- A loose shelf for letter paper, 216 x 279 mm, in a column of a desktop organizer. Users draw it out by hand.
- Datum: the front face of the case's back, which is also the rear stop.
- The column is 228.75 mm wide. Six pins carry the shelf, three on each wall, at 19, 147 and 275 mm from the datum. Each has a 0.8 mm collar against the wall and reaches 8.4 mm into the column.
- A springy U-shaped strip grips the front edge and takes board 3.7 to 4.1 mm thick. It locks over the front pins when the shelf's front edge is 282.5 mm from the datum.
- Load: 67 N spread evenly, with at most 3 mm of sag when loaded.
- Dry rooms. 400,000 a year.

Sag decides the board. Between pin tips 212 mm apart, 4 mm MDF with E = 3000 MPa sags 5 x 67 x 212³ / (384 x 3000 x 1501) = 1.85 mm, and it suits the front strip. A 3 mm board would sag 4.4 mm.

The width is 226 mm. That leaves 1.15 mm of play between the collars, so the shelf slides freely. Pushed hard to one side, it still overlaps the far pins by 6.4 mm.

The depth is 281.5 mm. With the front edge locked at 282.5 mm, the rear edge stops 1 mm short of the back, so the strip can settle on its pins before the shelf touches.

It is a plain rectangle without notches, so it can be sawn from sheet in stacks, which matters at 400,000 a year.

CAD program (FreeCAD, mm):

```python
"""Shelf, centred on the origin, rear edge toward +Y; the datum, the back's front face, is at y = 141.75."""

import FreeCAD as App
import Part
from FreeCAD import Vector

DEPTH = 298
BAND_T = 1
BACK_T = 3
SHELF_W, SHELF_SETBACK = 226, 11
SHELF_T, REAR_GAP = 4, 1
CHANNEL_R = 1.5
PANEL_D = DEPTH - BACK_T - BAND_T
SHELF_D = PANEL_D + BAND_T - SHELF_SETBACK - CHANNEL_R - REAR_GAP

result = Part.makeBox(SHELF_W, SHELF_D, SHELF_T, Vector(-SHELF_W / 2, -SHELF_D / 2, -SHELF_T / 2))
Part.show(result)
```
